A machine's carriage finds its home position when a steel lug on it slides past an inductive sensor, an M8 barrel 40 mm long with two thin nuts and a range of 1.5 mm. This bracket stands on the steel table and holds the sensor level, its axis 32 mm above the table and its face 1 mm from the lug's side. The carriage's plate passes over the place 52 mm above the table. There is no load but the odd tug on the cable; 120 brackets a year.

An L of sheet does this in two steps, laser cutting and one fold. I choose 3 mm S235, thick enough that a tug on the cable doesn't bend it and shift the home position. It is 36 wide with a foot 32 long.

The upright is 45 high, so the carriage clears it by 7. An 8.5 hole at 32 takes the barrel, and the two nuts clamp the sheet from both sides. They also set the 1 mm gap, so the bracket itself needs no fine adjustment.

The sensor's barrel lies over the foot, where it could block the screws. I put the two 5.5 holes 18 apart, one on each side of the barrel, so a key reaches both M5 screws from above with the sensor in place. They lie 22 from the upright's front, clear of the bend and the rear nut. The piece is tumbled to take off burrs, then zinc plated.

The model, in CadQuery:

```python
"""Sensor angle."""

import cadquery as cq

CLEAR = {3: 3.4, 4: 4.5, 5: 5.5, 6: 6.6, 8: 9, 10: 11}
SENSOR_HOLE = 8.5
FEED_SENSOR_H = 32
SENSOR_ANGLE_HOLES = [(-9, 22), (9, 22)]


def angle_sheet(width, foot, height, t):
    """Sheet folded square: a foot along +y on z = 0, and an upright on y = 0."""
    return (
        cq.Workplane("YZ")
        .polyline([(0, 0), (foot, 0), (foot, t), (t, t), (t, height), (0, height)])
        .close()
        .extrude(width / 2, both=True)
        .edges(cq.selectors.NearestToPointSelector((0, t, t)))
        .fillet(t)
        .edges(cq.selectors.NearestToPointSelector((0, 0, 0)))
        .fillet(2 * t)
    )


foot_holes = cq.Workplane("XY").pushPoints(SENSOR_ANGLE_HOLES).circle(CLEAR[5] / 2).extrude(3)
sensor_hole = cq.Workplane("XZ", origin=(0, 0, FEED_SENSOR_H)).circle(SENSOR_HOLE / 2).extrude(-3)

angle = angle_sheet(36, 32, FEED_SENSOR_H + 13, 3).cut(foot_holes).cut(sensor_hole)

result = angle
```
